Inside a joint's strain wave gear, the thin steel cup is screwed to the output through its boss. This part lies under the screw heads and shares out their load.

- Boss: 27.2 mm outside, 17.6 mm bore. Its rear face is the datum. The cup's flexing floor begins at the boss's edge, 1.1 mm below that face.
- Ten M2.5 cap screws, heads 4.5 mm across, 2.6 kN each, on a 22.4 mm circle of 14 equal places: all but places 3, 6, 10 and 13, where the first is 0.
- Those four places hold dowels, pressed into the output and loose in the boss, that end 0.35 mm below the face and must not creep out.
- A 16.4 mm tube passes through the middle and turns with the boss.
- Grease all round.
- Yearly need: 1,500.

Ten screws press with 26 kN in all. Under each head, round a 2.7 mm hole, the pressure is 2,600 / (π/4 x (4.5² - 2.7²)) = 255 MPa. That is about the yield point of 6061 aluminium, so the ring is C45 steel.

It covers the boss exactly, 27.2 mm outside and 17.6 mm inside, which leaves 0.6 mm round the tube. It is 2 mm thick. Only the ten screw places are drilled. The four blank ones lie over the dowels and shut them in.

The outer edge on the boss side has a 0.5 mm chamfer, so that the ring can't touch the cup's floor as it flexes. The face under the heads stays flat to the edge, because the heads reach to 0.15 mm from it.

The ring is turned from bar and parted off with some extra thickness, which takes the drill points and is then faced away. It is tumbled and oiled.

The model, in CadQuery:

```python
"""Cup clamp ring. Spreads the screws' load on the flexspline's boss and shuts the dowels in; its chamfer keeps clear of the flexing diaphragm."""

import math
import cadquery as cq

EDGE, LEAD = 0.3, 0.5  # broken edges, lead-in chamfers
HUB_PCD, HUB_PLACES = 22.4, 14
HUB_SCREW_ANGLES, HUB_OPEN_ANGLES, HUB_LEDGE_ANGLES = (
    [360 * k / HUB_PLACES for k in places] for places in ((0, 1, 12), (2,), (4, 5, 7, 8, 9, 11)))
CUP_SCREW_ANGLES = sorted(HUB_SCREW_ANGLES + HUB_OPEN_ANGLES + HUB_LEDGE_ANGLES)
BOSS_D = 27.2
BOSS_BORE = 17.6
BOSS_HOLE = 2.7
CLAMP_T = 2


def polar(d, angle):
    return d / 2 * math.cos(math.radians(angle)), d / 2 * math.sin(math.radians(angle))


def circle_of(d, angles):
    return [polar(d, a) for a in angles]


ring = (
    cq.Workplane("XY")
    .circle(BOSS_D / 2)
    .circle(BOSS_BORE / 2)
    .extrude(CLAMP_T)
)
ring = ring.faces("<Z").edges(cq.selectors.RadiusNthSelector(-1)).chamfer(LEAD)
ring = ring.faces("<Z").edges(cq.selectors.RadiusNthSelector(0)).chamfer(EDGE)
ring = (
    ring.faces(">Z")
    .workplane(origin=(0, 0, CLAMP_T))
    .pushPoints(circle_of(HUB_PCD, CUP_SCREW_ANGLES))
    .hole(BOSS_HOLE)
)

result = ring
```
